A sprayer's filler cap is screwed on by hand and must keep pesticide mix from splashing out; there is no pressure behind it. Measured from the neck's axis, the lip is flat from 60 to 71 mm diameter and then rounds off with a 7 mm radius. A strainer's rim, 66 mm across and 1.5 mm thick, rests on that flat. The cap has a seat of 81.2 mm bore, 1 mm deep, and its inner face stops 2.7 mm above the lip when it is tight. The seal has to stay in the cap when it comes off, and its squeeze has to keep the cap from working loose. Each aircraft has two fillers, which makes 600 seals a year.

A hand has to squeeze this seal, so it is soft closed-cell sponge; a fluororubber grade suits the chemicals. Solid rubber would need far more force for the same travel.

It is a flat ring, die cut from 4 mm sheet with a simple steel rule. Closing to 2.7 mm squeezes it by 1.3 mm, a third of its thickness. That takes up unevenness in a plastic neck and keeps the cap's thread loaded.

The outside is 82 mm, 0.8 mm over the seat's bore, so the ring holds itself in the cap without glue. The inside is 67 mm and clears the strainer's rim by 0.5 mm all round. The sponge therefore bears on the neck, on the last of the flat and the start of the rounding.

CAD program (build123d, mm):

```python
"""Cap seal."""

from build123d import *

STANDING, HANGING = (Align.CENTER, Align.CENTER, Align.MIN), (Align.CENTER, Align.CENTER, Align.MAX)
CAP_SEAL = (67, 82, 4)


def bore(d, depth, *places):
    """Holes that go down from each place; the floor is flat."""
    with Locations(*places):
        Cylinder(d / 2, depth, align=HANGING, mode=Mode.SUBTRACT)


outer = CAP_SEAL[1]
inner = CAP_SEAL[0]
high = CAP_SEAL[2]

with BuildPart() as ring:
    Cylinder(outer / 2, high, align=STANDING)
    if inner:
        bore(inner, high, (0, 0, high))

result = ring.part
```
